Mounting plate for the power electronics in a mobile robot's cabinet. It is wired on the bench and then lowered in. Positions (x, y) are from the middle of the cabinet's floor.

- Supports: six, standing 14.5 mm above the floor, with M6 threads, at x −58 and 116, y −198, −55 and 198.
- Five units, 2.9 kg together, each with two M4 threads in its base: (97, 190) and (7, 60); (45, 15) and (5, −95); (98, −55) and (78, −195); (−32, 110) and (−52, −30); (5, −135) and (−35, −195).
- Cable grommets, 56 mm across, at x −105, y ±105 must stay open.
- The cabinet is 307 × 521 mm inside. The opening in its top, through which the plate goes in, is 263 × 477 mm and centred.
- Two M8 bolts hold the cabinet down under the plate, at (98, ±197). Their heads reach 6.9 mm above the floor.
- The tracks shake it at about 22 Hz.
- Dry inside, with some condensation. 3 a year.

The plate is flat, with sixteen holes, so I laser-cut it from 2 mm galvanised sheet. The zinc is already on and copes with condensation, and no coating step follows.

It measures 198 × 420 mm. Every edge lies 12 mm outside the outer supports, and the rear edge at x −70 stays 7 mm clear of the grommets. The front edge at x 128 passes the opening's edge with 3.5 mm to spare.

Six 6.6 mm holes take the support screws. Ten 4.5 mm holes take M4 screws from below, whose 2.2 mm heads have room in the 14.5 mm under the plate. Even the one at (97, 190), which lies over a cabinet bolt, clears it by 5.4 mm. The units can therefore be fitted and wired before the plate goes in.

Vibration decides the stiffness. The longest stretch between supports is 253 mm. I estimate the first natural frequency at about 45 Hz, twice the tracks' 22 Hz, and that still has to be tested with the wiring on. The second harmonic of the tracks' shaking, 44 Hz, lies almost on it, so the test must include running at those 22 Hz.

CAD program (FreeCAD, mm):

```python
"""Front plate. X and Y run from the middle of the cabinet's floor; z = 0 is the plate's underside, 14.5 above that floor."""

import FreeCAD as App
import Part
from FreeCAD import Vector

FRONT = (-70, 128, 210)  # rear, front, half width
MOUNT_T = 2
FRONT_STANDOFF_Y = -55  # the front cabinet's plate has a third pair, beside the contactors
# x, y, size
MODULES = {
    "Mower driver": (52, 125, (110, 150, 55)),
    "Contactor": (25, -40, (60, 130, 65)),
    "Fuse holder": (88, -125, (40, 160, 35)),
    "Branch fuses": (-42, 40, (40, 160, 35)),
    "Lift driver": (-15, -165, (60, 80, 25)),
}


def holes(d, places):
    return [Part.makeCylinder(d / 2, MOUNT_T + 2, Vector(x, y, -1)) for x, y in places]


def standoff_places():
    rear, front, half = FRONT
    xs, ys = [rear + 12, front - 12], [12 - half, half - 12, FRONT_STANDOFF_Y]
    return [(x, y) for x in xs for y in ys]


def module_screws(size):
    return [(s * (size[0] / 2 - 10), s * (size[1] / 2 - 10)) for s in (-1, 1)]


def mounting_plate():
    rear, front, half = FRONT
    screws = [(mx + x, my + y) for mx, my, size in MODULES.values() for x, y in module_screws(size)]
    plate = Part.makeBox(front - rear, 2 * half, MOUNT_T, Vector(rear, -half, 0))
    corners = [e for e in plate.Edges if abs(e.Length - MOUNT_T) < 1e-6]
    plate = plate.makeFillet(4, corners)
    return plate.cut(holes(6.6, standoff_places()) + holes(4.5, screws))


result = mounting_plate()
Part.show(result)
```
